- Fills a 10 mm gap beside a short upright post of slotted aluminium profile, 40 mm wide, on a simulator cockpit.
- Used in two places. In one, the post is bolted to a beam; in the other, a steel bracket is bolted to the post and must stand clear of a 4 mm plastic cap above.
- Both joints have two M8 screws, 40 mm apart, on the post's centre line.
- In the second place a horizontal arm begins 46 mm above the screws' middle.
- Load: only the clamping force, up to 15 kN per screw.
- Visible, indoors; 300 a year for both places.

Since both gaps are 10 mm and both screw pairs are 40 mm apart, one part can serve both. It is a 10 mm plate, 40 × 80 mm, with two 9 mm holes.

Its width and its 3 mm corners follow the post, so it reads as part of the profile. At 80 mm long it reaches 40 mm above the screws' middle and stays 6 mm under the arm.

Loose washers would also fill the gap, but they would press on the slots' edges only and let the post rock. The plate spreads 30 kN over the flats beside the post's slot, about 2,000 mm², or 15 MPa, which 6061 doesn't notice. It is laser-cut, has its holes drilled, and is anodised like the profiles.

The part in CadQuery (millimetres):

```python
"""Post shim."""

import cadquery as cq

CLEAR = {3: 3.4, 4: 4.5, 5: 5.5, 6: 6.6, 8: 9, 10: 11, 16: 16.5}
GRID = 40
PROFILE_R = 3
SHIM_T = 10

result = (
    cq.Workplane("XY")
    .box(GRID, 2 * GRID, SHIM_T, centered=(True, True, False))
    .edges("|Z")
    .fillet(PROFILE_R)
    .faces(">Z")
    .workplane(origin=(0, 0, SHIM_T))
    .rarray(GRID, GRID, 1, 2)
    .hole(CLEAR[8])
)
```
